- The last face of a robot arm. Tools bolt to it, and it closes the round end housing behind.
- Datum: the housing's front face. The tool face lies 9 mm in front of it.
- Housing: 86 mm outside, 64 mm bore. Its metal face, between 64 and 78.8 mm diameter, can be tapped.
- Tool face to ISO 9409-1-50-4-M6: four M6 on a 50 mm circle, a 31.5 mm recess, and a 6 mm pin hole on the same circle.
- Tool plates may cover the whole face.
- Behind hangs a 60 mm round circuit board on two M2.5 posts, 48 mm apart, in line with the axis.
- Bending moment up to 54 Nm.
- Indoor laboratory air, wiped down. 1,000 a year.

Every main face is round and shares one axis, so I turn the part from 6061 bar, then mill and drill the hole patterns. Bare 6061 stands up to indoor air and wiping.

A spigot 1.5 mm long and 63.96 mm across centres it in the housing. It also adds depth where it is useful: the M6 threads run 10.5 mm, right through. The 5 mm deep recess still leaves a floor of 5.5 mm.

Six M3 screws on a 73 mm circle hold it, over the housing's metal face. At 54 Nm the most loaded one sees about 54 / (6 × 0.0365 / 2) = 490 N, well within an M3. Their heads are sunk 3.5 mm, so a full-size tool plate lies flat on top.

The two threads for the board's posts are blind, 7 mm deep from the back, and do not break the tool face. The outer front edge has a 2 mm chamfer.

The model, in CadQuery:

```python
"""Tool flange. z runs toward the tool; the housing's front face, the datum, lies at z = 44 and the tool face at z = 53."""

from math import radians, tan
import cadquery as cq

WRIST_TO_FLANGE = 113
LEAD_IN = 0.5
EDGE = 0.3
SLIP = 0.02
PITCH = {2.5: 0.45}
CLEARANCE = {3: 3.4}
CAP_HEAD = {3: 5.5}  # ISO 4762
DRILL_POINT = 140

NOSE_R, CROSS, PILOT_R = 43, 60, 32
END_L = WRIST_TO_FLANGE - CROSS
END_HOUSING_L = 44
END_CIRCLE = 36.5
END_BOARD_CIRCLE = 24
ISO_CIRCLE, ISO_RECESS, ISO_DEPTH = 25, 15.75, 5  # ISO 9409-1-50-4-M6
FLANGE_BACK = END_HOUSING_L - 1.5


def blind_hole(d, depth, core, core_depth):
    """A blind hole down from the origin, with the deeper, pointed end of the drill that starts it."""
    point = core / 2 / tan(radians(DRILL_POINT / 2))
    return (
        cq.Workplane("XZ")
        .polyline([(0, 0), (d / 2, 0), (d / 2, -depth), (core / 2, -depth), (core / 2, -core_depth), (0, -core_depth - point)])
        .close()
        .revolve(360, (0, 0), (0, 1))
    )


def reamed(d, depth, run_out=1):
    return blind_hole(d, depth, round(d - 0.22, 1), depth + run_out)


def tapped(d, depth):
    return blind_hole(d, depth, d - PITCH[d], depth + 2.5 * PITCH[d])


pilot = (
    cq.Workplane("XY", origin=(0, 0, FLANGE_BACK))
    .circle(PILOT_R - SLIP)
    .extrude(END_HOUSING_L - FLANGE_BACK)
    .faces("<Z").edges().chamfer(LEAD_IN)
)

flange = (
    cq.Workplane("XY", origin=(0, 0, END_HOUSING_L))
    .circle(NOSE_R)
    .extrude(END_L - END_HOUSING_L)
    .faces("<Z").edges().chamfer(EDGE)
    .faces(">Z").edges().chamfer(2)
    .union(pilot)
)

# ISO recess
flange = (
    flange.faces(">Z").workplane(origin=(0, 0, END_L))
    .circle(ISO_RECESS)
    .cutBlind(-ISO_DEPTH)
    .faces(">Z").edges(cq.selectors.RadiusNthSelector(0)).chamfer(LEAD_IN)
)

# Tool screws and flange screws
flange = (
    flange.faces(">Z").workplane(origin=(0, 0, END_L))
    .polarArray(ISO_CIRCLE, 45, 360, 4)
    .hole(6)
    .faces(">Z").workplane(origin=(0, 0, END_L))
    .polarArray(END_CIRCLE, 0, 360, 6)
    .cboreHole(CLEARANCE[3], CAP_HEAD[3] + 0.5, 3.5)
)

# Tool dowel
flange = flange.cut(reamed(6, 6).translate((0, ISO_CIRCLE, END_L)))

# End board posts, from the back
post_hole = tapped(2.5, 7).rotate((0, 0, 0), (1, 0, 0), 180)
for x in (END_BOARD_CIRCLE, -END_BOARD_CIRCLE):
    flange = flange.cut(post_hole.translate((x, 0, FLANGE_BACK)))

result = flange
```
